- Holds the moving end of a vertical cable chain above a router's Z slide.
- Datum: centre of the slide's front face, at its top.
- It stands on two upright ribs, 12 mm thick, at 70 mm each side, reaching 110 mm forward. Their tops are level with the slide's and have M6 threads 30 and 85 mm forward.
- The chain's end is centred 125 mm forward. Its foot takes two M5 screws 90 mm apart, and the leads pass down through its middle, 60 x 26 mm inside.
- As the slide rises, a fixed motor plate passes 7 mm behind the slide's front face.
- A cover leaves 219 mm of width, and 208 mm forward.
- Load: up to 50 N from chain, leads and hoses, moving at 5 m/min.
- Dry, oily. 60 a year.

The chain's centre lies 15 mm beyond the rib tips, so something must reach out, but only a little. A flat plate does it: 6 mm S235, laser cut, with no bends.

Its back edge stops 4 mm in front of the slide's face, which leaves 11 mm to the motor plate as it passes. The front edge is at 152 mm, just past the chain's foot. The 160 mm width covers both ribs and stays well inside the cover.

Thickness comes from the threads: 6 mm gives seven turns of M5, so the chain is screwed on without nuts underneath. For 50 N the plate is far stronger than it needs to be.

The window is 60 x 26 mm, the same as the chain's inside, with 6 mm corners so that no lead meets a sharp corner. Tumbling breaks the laser's edges before zinc plating.

The part in FreeCAD (millimetres):

```python
"""Chain arm. Carries the moving end of the Z chain."""

import FreeCAD as App
import Part
from FreeCAD import Vector


def row(count, pitch, middle=0):
    return [middle + (k - (count - 1) / 2) * pitch for k in range(count)]


def grid(xs, ys, zs):
    """Every combination of the coordinates, each a number or a list."""
    xs, ys, zs = (v if isinstance(v, (list, tuple)) else [v] for v in (xs, ys, zs))
    return [Vector(x, y, z) for x in xs for y in ys for z in zs]


CLEAR = {3: 3.4, 4: 4.5, 5: 5.5, 6: 6.6, 8: 9, 10: 11, 12: 13.5}
GUIDE_H = 40
SHOULDER_H = 3  # every rail and rack is screwed down against a milled shoulder
SLIDE_T = 43
SLIDE_RIB_XS = row(2, 140)
SLIDE_Y = SHOULDER_H - GUIDE_H - SLIDE_T
ARM_W, ARM_T, ARM_YS, ARM_SCREW_YS = 160, 6, (-152, -4), (-30, -85)
CHAIN_INSIDE = (60, 26)
Z_CHAIN_R = 160
CHAIN_FOOT_XS = row(2, 90)
Z_CHAIN_Y = 115


def drill(shape, points, d, depth):
    return shape.cut([Part.makeCylinder(d / 2, depth, p) for p in points])


def rounded(us, vs, radius, thickness):
    """A plate on the XY plane with rounded upright edges."""
    plate = Part.makeBox(us[1] - us[0], vs[1] - vs[0], thickness, Vector(us[0], vs[0], 0))
    upright = [e for e in plate.Edges if e.BoundBox.ZLength > thickness / 2]
    return plate.makeFillet(radius, upright)


def chain_foot_holes(shape, y, thickness):
    shape = shape.cut(rounded(row(2, CHAIN_INSIDE[0]), row(2, CHAIN_INSIDE[1], y), 6, thickness))
    return drill(shape, grid(CHAIN_FOOT_XS, y, 0), 5, thickness)


arm = rounded(row(2, ARM_W), ARM_YS, 8, ARM_T)
arm = drill(arm, grid(SLIDE_RIB_XS, ARM_SCREW_YS, 0), CLEAR[6], ARM_T)
arm = chain_foot_holes(arm, Z_CHAIN_Y - 2 * Z_CHAIN_R - SLIDE_Y, ARM_T)

result = arm
Part.show(result)
```
